This rod carries the motion of an eccentric on a mill's shaft up to a rocker that shakes the grain feed.

- Below: the eccentric's strap, with a flat face and an M12 hole threaded 21 mm deep.
- Above: a socket head, with a flat face and an M12 hole threaded 28 mm deep. The faces are 319 mm apart, and a fitter must be able to set this 5 mm longer or shorter and lock it with an M12 nut 10.8 mm thick.
- Stroke 8 mm, once a turn, at up to 800 rpm.
- Push and pull of about 100 N, the inertia of feed tray and grain included.
- Open to dust and damp.

150 a year are needed.

One end must stay put and the other must adjust, so the two threads differ. The lower M12 end is 18 mm long and tightens against a shoulder. The upper one is 45 mm long and carries the locking nut.

The body is 16 mm round, 292 mm between shoulders. The load doesn't call for that: 100 N on the 9.4 mm thread relief is 1.4 MPa. It is there for the shoulder, which a plain 12 mm rod wouldn't have.

At the nominal length 18 mm of thread is in the head. Set 5 mm longer, 13 mm remains, still about one diameter. Set 5 mm shorter, the end stays within the head's 28 mm of thread.

C45 bar is sawn, turned down at the ends, threaded and blackened. There are no spanner flats, so the fitter has to grip the round.

The model, in FreeCAD:

```python
"""Connecting rod."""

import FreeCAD as App
import Part
from FreeCAD import Vector

CONROD_D, CONROD_L, CONROD_ENDS = 16, 292, (18, 45)


def turned(*outline):
    """A solid of revolution about z, from (radius, z) corners."""
    points = [Vector(r, 0, z) for r, z in outline]
    face = Part.Face(Part.makePolygon(points + points[:1]))
    return face.revolve(Vector(0, 0, 0), Vector(0, 0, 1), 360)


def stud(d, plain, ends):
    """A round rod with an M12 thread at each end; z = 0 at its lower shoulder."""
    low, high = -ends[0], plain + ends[1]
    return [(0, low), (4.8, low), (6, low + 1.2), (6, -4), (4.7, -4), (4.7, 0), (d / 2, 0), (d / 2, plain),
            (4.7, plain), (4.7, plain + 4), (6, plain + 4), (6, high - 1.2), (4.8, high), (0, high)]


CONROD_OUTLINE = stud(CONROD_D, CONROD_L, CONROD_ENDS)

result = turned(*CONROD_OUTLINE)
Part.show(result)
```
